This part joins a robot's elbow to its wrist fork and carries the cables through its middle.

- The two neighbours' faces stand 276 mm apart on one axis.
- Each has a centring boss of Ø89 (slip fit), 4 mm high, twelve M5 threads on a circle of Ø108, at 15° and every 30°, and a Ø5 dowel at 180° on that circle, which sets the angle.
- The elbow's face is Ø132, the fork's Ø118.
- Neither face can be reached from behind, so any screw must be put in from this part's side.
- Worst load: 480 N m of bending at the elbow end and 130 N m of twist.
- Loose cables twist inside and need a clear way of 70 mm. A plastic liner, 1 mm thick, will protect them.
- It moves with the arm, so mass counts. 300 a year.

Bolts from this side mean a flange at each end with a slimmer tube between. Sand casting in A356 gives that shape in one piece round a plain core. Only the flanges are turned and drilled; the bore stays as cast, since a liner covers it.

The tube is Ø95 outside and Ø81 inside. At 480 N m the stress is 480,000 / 39,700 mm³ = 12 MPa, low for cast aluminium under changing load. Inside the liner, 79 mm remain for the cables.

The flanges are 9 mm thick, Ø123 at the elbow and Ø118 at the fork. An M5 head on the Ø108 circle reaches from 49.75 to 58.25 mm radius. That just fits between the neck at 49 mm and the smaller rim at 59 mm. The bolts are laid in beside the tube.

Both ends are bored Ø89, 5 mm deep, so the 4 mm bosses never bottom. The dowel holes are reamed to 5.05 mm, so the tube slips on.

CAD program (OpenSCAD, mm):

```openscad
// Forearm tube.

$fn = 96;

FOREARM_LENGTH = 650;
DOWEL_SLIP = 5.05;
CLEAR_5 = 5.5;
SW_4_OUT_Z = 25;
NOSE_X = -115;
COLLAR_L = 13;
TUBE_D = 95;
TUBE_BORE = 81;
TUBE_PILOT = 89;
TUBE_PCD = 108;
TUBE_BOLTS = 12;
TUBE_FLANGE = 9;
TUBE_REAR_D = 123;
TUBE_FRONT_D = 118;
TUBE_CHAMFER = 0.5;
TUBE_PILOT_L = 5;
FORK_END = 221;
TUBE_L = FOREARM_LENGTH - FORK_END + NOSE_X - SW_4_OUT_Z - COLLAR_L;
TUBE_NECK = TUBE_D + 3;
NECK_FILLET = 2;
eps = 0.01;

// What is left of the casting's fillet between the neck and the tube.
// The back of the cast flange rises by 0.5 from its rim to the tube.
function neck_fillet(d, steps = 12) =
    let (
        r = NECK_FILLET,
        slope = 1 / (d + 4 - TUBE_D),
        x = TUBE_D / 2 + r,
        z = TUBE_FLANGE + 2 - slope * r + r * sqrt(1 + slope * slope),
        sweep = acos((x - TUBE_NECK / 2 + 1) / r)
    )
    [for (i = [0 : steps])
        let (a = 180 + sweep * (1 - i / steps))
        [x + r * cos(a), z + r * sin(a)]];

// From the flange's rim over the seat of its bolts to the neck, with both edges chamfered.
function flange_back(d) = [
    [d / 2, TUBE_FLANGE - TUBE_CHAMFER],
    [d / 2 - TUBE_CHAMFER, TUBE_FLANGE],
    [TUBE_NECK / 2, TUBE_FLANGE],
    [TUBE_NECK / 2, TUBE_FLANGE + 1],
    [TUBE_NECK / 2 - 1, TUBE_FLANGE + 2]
];

// One end of the tube, from the bore round the flange to the outside.
function tube_end(d) = concat(
    [
        [TUBE_BORE / 2, TUBE_PILOT_L],
        [TUBE_PILOT / 2, TUBE_PILOT_L],
        [TUBE_PILOT / 2, 0.5],
        [TUBE_PILOT / 2 + 0.5, 0],
        [d / 2 - 1, 0],
        [d / 2, 1]
    ],
    flange_back(d),
    neck_fillet(d)
);

function other_end(points) =
    [for (i = [len(points) - 1 : -1 : 0]) [points[i][0], TUBE_L - points[i][1]]];

module flange_holes() {
    // bolt ring
    for (k = [0 : TUBE_BOLTS - 1])
        rotate([0, 0, 180 / TUBE_BOLTS + 360 * k / TUBE_BOLTS])
            translate([TUBE_PCD / 2, 0, -eps])
                cylinder(d = CLEAR_5, h = TUBE_FLANGE + 2 * eps);

    // dowel hole
    translate([-TUBE_PCD / 2, 0, -eps])
        cylinder(d = DOWEL_SLIP, h = TUBE_FLANGE + 2 * eps);
}

difference() {
    rotate_extrude($fn = 240)
        polygon(concat(tube_end(TUBE_REAR_D), other_end(tube_end(TUBE_FRONT_D))));

    flange_holes();
    translate([0, 0, TUBE_L - TUBE_FLANGE])
        flange_holes();
}
```
